When a tracked robot drops off a step, its front wheel can take an estimated 11 kN, 61 mm outside the hull wall's inner face. The wheel's axle screws into a 35 mm round boss that reaches 37 mm inside that face, and this part supports the boss 25 mm inside, where the blow arrives as 24 kN downwards. From the wheel's axis, the hull's floor lies 34 mm below; 31 mm ahead it bends up at 43° with a 5 mm inside radius. A crossmember 12 mm high and 25 mm long stands on the floor, with its front face 6.5 mm behind the axis. Welders reach the place from inboard only. The bay is dry, and 200 are needed a year.

The wall acts as the pivot: 11 kN × 59 / 27 = 24 kN pushes the boss's inner end down. An upright plate under the boss takes that straight to the floor. At 8 mm thick it sees 24,000 / (8 × 35) = 86 MPa under the boss, easy for S355.

I laser-cut it to fit what is there. A half-round seat in the top edge has 0.2 mm of room round the boss. The lower edge follows floor and ramp, then steps up and laps 20 mm over the crossmember, so the load spreads into three welded edges.

Both lower corners are cut back 6 mm, clear of the floor's bend and the crossmember's weld. The sharp front tip is cut back too. Being flat, the plate can be filleted along its inboard face.

CAD program (FreeCAD, mm):

```python
"""Axle gusset. Ties the inner end of the unsprung front wheel's boss to belly and crossmember; fillet-welded from inboard. Drawn in the hull's x and z"""

import math
import FreeCAD as App
import Part
from FreeCAD import Vector

SPROCKET = Vector(490, 130, 0)
IDLER, IDLER_R = Vector(-495, 315, 0), 82
FRONT_WHEEL, WHEEL_R = Vector(-300, 90, 0), 50  # it and the sprocket ride 20 over the ground: the eight sprung wheels carry the robot
HULL_T = 4
TAIL_R = 78
CROSSMEMBER, CROSSMEMBER_X = (25, 12), (-281, 99, 410)
AXLE_BOSS = (35, 26, 41, 30)
GUSSET_T = 8
GUSSET_LAP = 20
GUSSET_SNIPE = 6
GUSSET_GAP = 0.2


def polar(r, angle):
    return Vector(r * math.cos(math.radians(angle)), r * math.sin(math.radians(angle)), 0)


def heading(v):
    return math.degrees(math.atan2(v.y, v.x))


def tangent(a, ra, b, rb):
    """The outward direction of a belt's straight run from wheel a to wheel b, anticlockwise."""
    return heading(b - a) - math.degrees(math.acos((ra - rb) / (b - a).Length))


def ramp_x(r, z):
    """Where a plane parallel to the track's ramp, r from the front wheel's axis, is z high."""
    n = polar(1, RAMP_NORMAL)
    return FRONT_WHEEL.x + (r - (z - FRONT_WHEEL.y) * n.y) / n.x


RAMP_NORMAL = tangent(IDLER, IDLER_R, FRONT_WHEEL, WHEEL_R) % 360
FLOOR_Z = SPROCKET.y - TAIL_R + HULL_T
BAR_Z = FLOOR_Z + CROSSMEMBER[1]

top, bar = FRONT_WHEEL.y, CROSSMEMBER_X[0] - CROSSMEMBER[0] / 2
corners = [Vector(ramp_x(WHEEL_R - HULL_T, z), z, 0) for z in (top, FLOOR_Z)]
corners += [
    Vector(bar - GUSSET_GAP, FLOOR_Z, 0),
    Vector(bar - GUSSET_GAP, BAR_Z, 0),
    Vector(bar + GUSSET_LAP, BAR_Z, 0),
    Vector(bar + GUSSET_LAP, top, 0),
]

boss_r = AXLE_BOSS[0] / 2 + GUSSET_GAP
notch = [FRONT_WHEEL + polar(boss_r, angle) for angle in (180, 270, 0)]

points = [notch[0]]
for i, corner in enumerate(corners):
    if i < 3:  # clear of the belly's bend and the crossmember's weld
        for neighbour in (corners[i - 1], corners[i + 1]):
            points.append(corner + (neighbour - corner).normalize() * GUSSET_SNIPE)
    else:
        points.append(corner)
points.append(notch[2])

outline = Part.Wire(Part.makePolygon(points).Edges + [Part.Arc(notch[2], notch[1], notch[0]).toShape()])
profile = Part.Face(outline)
profile.translate(Vector(0, 0, -GUSSET_T / 2))
gusset = profile.extrude(Vector(0, 0, GUSSET_T))

result = gusset
Part.show(result)
```
